- First link of a sack-loading arm, from shoulder to elbow, 1,150 between axes.
- Datum: shoulder axis and the arm's middle plane; left and right as seen from the front.
- Left: a reducer's output face at +148, spigot 120, twelve M16 on 200. It takes grease through three openings at a radius of 75, each midway between two screws.
- Right: a ball bearing 70 x 125 x 24 on the crank's stub, outer face at -108. It must not locate the arm sideways.
- Elbow: the forearm's hub is 170 wide. The fork is 290 over its outer faces. A shaft, 70 across where the arm holds it, has its flange screwed to the right face with four M8 on 90. On the left its nut bears on a sleeve of 70, not on the arm, and a cap of 90 is pressed in over it.
- A cable bundle of 30 passes from shoulder to elbow, protected.
- If the crank overruns, an eye of its drive rod comes down on the arm's back. Two pads with M8 studs 12 long catch it there, 368 and 779 from the shoulder axis.
- Leaning 42° back, the arm must meet a pad of 50 on the turret, whose face lies 80 ahead of the shoulder axis, 160 below it and 80 to the left. The like pad on the right is the crank's.
- Up to 12 kN m at the shoulder; 15 kN on the bearing.
- Dusty hall; 60 a year.

Bending, twist and cables all call for a closed hollow link, so I cast it in ductile iron round a core. The box is 220 wide, about 150 deep, with walls of 14. At 12 kN m its section modulus of some 438,000 mm³ gives 27 MPa. Weight counts here, because the shoulder drive lifts it.

Both ends are forks. At the shoulder one leg is screwed to the reducer. The other holds the bearing in a seat 1 deeper than the ring, with a sliding fit, so the reducer alone locates the arm. At the elbow the gap is 178, which leaves 4 beside the forearm's hub.

Openings in both end walls take the cables. Two oval windows in each side support the core and let sand out.

A heel under the shoulder hub's left leg meets the stop pad. Two tapped holes in the back wall hold the pads for the drive rod. Both sides are milled, and the bores are cut in line. A drilled way from the hub's rim brings grease to the reducer.

The part in CadQuery (millimetres):

```python
"""Lower arm, laid along x from the shoulder axis to the elbow; y looks to its back, z to the left."""

import math
import cadquery as cq

Z = cq.Vector(0, 0, 1)


def polar(r, angle):
    return (r * math.cos(math.radians(angle)), r * math.sin(math.radians(angle)))


def spot(at, out):
    """The place at a point whose z looks along out."""
    return cq.Location(cq.Plane(at, normal=out))


def around(at, pcd, count, start=0):
    return [cq.Vector(at) + cq.Vector(polar(pcd / 2, start + 360 * k / count)) for k in range(count)]


LOWER_ARM = 1150
CRANK = 400
J2_RANGE = (-40, 85)
DRAFT = 1.2
STOCK = 4
LEAD_IN = 0.8
CORE_PRINT, P7, H7 = 30, 0.04, 0.02  # P7: what a pressed bearing's seat is under size; H7: what a pilot bore or a sliding ring's seat is over
PITCH = {3: 0.5, 4: 0.7, 5: 0.8, 6: 1, 8: 1.25, 10: 1.5, 12: 1.75, 16: 2, 20: 2.5}
TAP_RUNOUT, DRILL_POINT = 3, 0.3  # pitches drilled past a blind thread; the point's height in diameters
LARGE_OD, LARGE_LAND, LARGE_SEAL = 90, 70, 10  # taper roller bearing 30210
PIN_PCD = 90
ELBOW_FORK = 145
STUB_BEARING = (70, 125, 24)
STUB_SHOULDER = 113
STUB_FLOAT = 1  # its outer ring slides, so that only the reducers locate crank and lower arm
CARRIER_Z = 148  # output faces of the shoulder reducers
RV_PILOT = 120
RV_OUT_PCD = 200
RV_OUT_SCREWS = 12
GREASE_WAY = 6
RV_GREASE = (75, 165)
LOWER_HUB, LOWER_HALF, LOWER_SLOT, UPPER_SLOT, LOWER_WALL = 130, 110, (115, 55), (830, 89), 14  # slots: root, half width
LOWER_OUTLINE = [(0, 0, LOWER_HUB), (190, -82, 0, 200), (860, -66, 0, 2000), (LOWER_ARM, 0, 76), (860, 66, 0, 2000), (190, 82, 0, 200)]
LOWER_PLAN = [(-200, LOWER_HALF), (740, LOWER_HALF), (1010, 140), (1300, 140)]
LOWER_ROOM = [(145, -82 + LOWER_WALL, 0, 24), (800, -67 + LOWER_WALL, 0, 24), (800, 67 - LOWER_WALL, 0, 24), (145, 82 - LOWER_WALL, 0, 24)]
LOWER_WINDOWS, LOWER_WINDOW, CABLE_WAY = ((410, 0, 0), (685, 0, 0)), (76, 42), 76
STUB_FACE, LOWER_BOSS = 2 - LOWER_HALF, 228
OVERRUN = 2
STOP_PAD = (50, 20)
PAD_STUD = (8, 12)
CRANK_LAG = (25, 156)  # how far the controller lets the crank stand behind the lower arm
LEDGE_BACK = 100
HEEL = [(-70, -90, 0, 10), (36, -186, 0, 12), (LEDGE_BACK - STOP_PAD[1] + 1, -186, 0, 8), (LEDGE_BACK - STOP_PAD[1] + 1, -60, 0, 10)]  # as it stands at its stop
LOWER_HEEL = J2_RANGE[0] - OVERRUN - 90
BACK_ROOT, BACK_END = (cq.Vector(mark[:2]) for mark in LOWER_OUTLINE[:3:-1])
EYES_AT_STOP = (polar(CRANK, CRANK_LAG[0] - OVERRUN)[0], LOWER_ARM + polar(CRANK, CRANK_LAG[1] + OVERRUN)[0])  # where the drive rod's eyes come down on the lower arm
ROD_PADS = ([BACK_ROOT + (BACK_END - BACK_ROOT) * ((x - BACK_ROOT.x) / (BACK_END - BACK_ROOT).x) for x in EYES_AT_STOP], Z.cross(BACK_END - BACK_ROOT).normalized(), PAD_STUD[0], LOWER_WALL + 1, "tap")


def fork_seats(at, half, leg, face):
    """One leg takes the pin's neck, the other its sleeve and the cap."""
    return [((*at, -half), -Z, face, [(LARGE_LAND, leg)]), ((*at, half), Z, face, [(LARGE_OD - P7, LARGE_SEAL + 2), (LARGE_LAND, leg)])]


def fork_holes(at, half):
    return (around((*at, -half), PIN_PCD, 4, 45), -Z, 8, 18, "blind")


def grease_ways(r, angle, face, level, rim):
    """A nipple's thread in a hub's rim, the way in from it, and the way on to the face that the reducer's carrier lies on."""
    out = cq.Vector(polar(1, angle))
    mouth = out * rim + Z * level
    return [([mouth], out, 8, 8, "blind"), ([mouth], out, GREASE_WAY, rim - r, "clear"), ([out * r + Z * face], Z, GREASE_WAY - 1, face - level, "clear")]


LOWER_GREASE = grease_ways(RV_GREASE[0], RV_GREASE[1] + 120, CARRIER_Z, 130, LOWER_BOSS / 2)
# milled faces: place, direction, diameter and bores (d, depth)
LOWER_SEATS = [((0, 0, CARRIER_Z), Z, 244, [(RV_PILOT, 6)]), ((0, 0, STUB_FACE), -Z, 144, [(STUB_BEARING[1] + H7, STUB_BEARING[2] + STUB_FLOAT), (STUB_SHOULDER, STUB_BEARING[2] + STUB_FLOAT + 3)]),
               *fork_seats((LOWER_ARM, 0), ELBOW_FORK, 58, 128)]
# holes: points, direction, diameter, depth and kind, which is clear, tap (through) or blind (tapped)
LOWER_HOLES = [(around((0, 0, CARRIER_Z), RV_OUT_PCD, RV_OUT_SCREWS), Z, 16, 30, "blind"), fork_holes((LOWER_ARM, 0), ELBOW_FORK), ROD_PADS, *LOWER_GREASE]


def outline(marks, plane="XY"):
    """A profile wrapped anticlockwise round circles (x, y, r) and through rounded corners (x, y, 0, r)."""
    runs = []
    for a, b in zip(marks, [*marks[1:], marks[0]]):
        normal = math.degrees(math.atan2(b[1] - a[1], b[0] - a[0]) - math.acos((a[2] - b[2]) / math.dist(a[:2], b[:2])))
        runs.append([cq.Vector(m[:2]) + cq.Vector(polar(m[2], normal)) for m in (a, b)])
    for mark, before, after in zip(marks, [runs[-1], *runs], runs):
        if len(mark) == 4:
            u, v = (before[1] - before[0]).normalized(), (after[1] - after[0]).normalized()
            trim = mark[3] * math.tan(u.getAngle(v) / 2)
            before[1] = before[1] - u * trim
            after[0] = after[0] + v * trim
    profile = cq.Workplane(plane).moveTo(runs[0][0].x, runs[0][0].y)
    for (_, end), (onward, _) in zip(runs, [*runs[1:], runs[0]]):
        profile = profile.lineTo(end.x, end.y)
        if (onward - end).Length > 1e-6:
            profile = profile.tangentArcPoint((onward.x, onward.y), relative=False)
    return profile.close()


def disc(d, at=(0, 0)):
    return cq.Workplane("XY").moveTo(*at).circle(d / 2)


def oblong(x0, x1, y0, y1, r):
    return outline([(x0, y0, 0, r), (x1, y0, 0, r), (x1, y1, 0, r), (x0, y1, 0, r)])


def drafted(profile, z0, z1, edge=0, parting=0):
    """The profile drawn from the parting down to z0 and up to z1, with draft and rounded outer edges."""
    whole = cq.Workplane("XY")
    for level in (z0, z1):
        if level != parting:
            half = cq.Workplane(obj=profile.val()).toPending().extrude(abs(level - parting), taper=DRAFT)
            if edge:
                half = half.faces(">Z").edges().fillet(edge)
            if level < parting:
                half = half.mirror("XY")
            whole = whole.union(half)
    return whole.translate((0, 0, parting))


def link_body(marks, plan, edge):
    """A link whose side follows marks and whose width flows along plan, drafted from its middle plane."""
    width = outline([(plan[0][0], -10, 0), (plan[-1][0], -10, 0), (*plan[-1], 0), *[(*row, 0, 800) for row in plan[-2:0:-1]], (*plan[0], 0)], "XZ")
    return (
        outline(marks)
        .extrude(max(half for _, half in plan) + 5, taper=DRAFT)
        .intersect(width.extrude(400, both=True))
        .faces()
        .filter(lambda f: f.normalAt().z > 0.9)
        .edges("not |Y")
        .fillet(edge)
        .mirror("XY", union=True)
    )


def eye_core(at, bore, half):
    """A round core through a boss, which leaves stock in its bore."""
    return drafted(disc(bore - 2 * STOCK, at), -half - CORE_PRINT, half + CORE_PRINT)


def revolved(points):
    return cq.Workplane("XZ").polyline(points).close().revolve(360, (0, 0), (0, 1)).val()


def seat_cutter(face, steps):
    top = face / 2
    points, level = [(0, 3 * STOCK), (top, 3 * STOCK), (top, 0)], 0
    for d, depth in steps:
        points += [(d / 2 + LEAD_IN, level), (d / 2, level - LEAD_IN), (d / 2, -depth)]
        level = -depth
    return revolved([*points, (0, level)])


def hole_cutter(d, depth, kind):
    r = d / 2
    if kind == "blind":
        core, bottom = r - PITCH[d] / 2, -depth - TAP_RUNOUT * PITCH[d]
        return revolved([(0, 1), (r, 1), (r, -depth), (core, -depth), (core, bottom), (0, bottom - 2 * core * DRILL_POINT)])
    return revolved([(0, 1), (r, 1), (r, -depth - 1), (0, -depth - 1 - d * DRILL_POINT)])


def mill(body, seats):
    """Cuts faces and bores into the body."""
    for at, out, face, steps in seats:
        body = body.cut(seat_cutter(face, steps).moved(spot(at, out)))
    return body


def drill(body, patterns):
    """Cuts patterns of holes into the body."""
    for points, out, d, depth, kind in patterns:
        cutter = hole_cutter(d, depth, kind)
        body = body.cut(cq.Compound.makeCompound([cutter.moved(spot(p, out)) for p in points]))
    return body


def window_prints(places, size, half):
    """Oval arms of a core, which leave the windows in both sides of a link."""
    reach = (size[0] - size[1]) / 2
    arm = drafted(outline([(-reach, 0, size[1] / 2 + 2), (reach, 0, size[1] / 2 + 2)]), -half, half)
    return [arm.translate(place) for place in places]


def lower_arm_casting():
    return (
        link_body(LOWER_OUTLINE, LOWER_PLAN, 12)
        .union(drafted(disc(LOWER_BOSS), LOWER_HALF - 5, CARRIER_Z + STOCK, parting=LOWER_HALF - 5))
        .union(drafted(disc(122, (LOWER_ARM, 0)), -ELBOW_FORK - STOCK, ELBOW_FORK + STOCK))
        .union(drafted(outline(HEEL), 0, LOWER_HALF - 2, 4).rotate((0, 0, 0), (0, 0, 1), LOWER_HEEL))
    )


def cable_way():
    return drafted(oblong(60, 900, -CABLE_WAY / 2, CABLE_WAY / 2, 24), -32, 32, 20)


def lower_arm_core():
    core = (
        drafted(outline(LOWER_ROOM), LOWER_WALL - LOWER_HALF, LOWER_HALF - LOWER_WALL, 10)
        .union(drafted(oblong(-230, LOWER_SLOT[0], -180, 180, 30), -LOWER_SLOT[1], LOWER_SLOT[1], 14))
        .union(drafted(oblong(UPPER_SLOT[0], LOWER_ARM + 160, -160, 160, 60), -UPPER_SLOT[1], UPPER_SLOT[1], 55))
        .union(cable_way())
    )
    for window in window_prints(LOWER_WINDOWS, LOWER_WINDOW, LOWER_HALF + CORE_PRINT):
        core = core.union(window)
    return core.union(eye_core((0, 0), STUB_SHOULDER, CARRIER_Z)).union(eye_core((LOWER_ARM, 0), LARGE_LAND, ELBOW_FORK))


arm = lower_arm_casting().cut(lower_arm_core())
arm = mill(arm, LOWER_SEATS)
arm = drill(arm, LOWER_HOLES)

result = arm
```
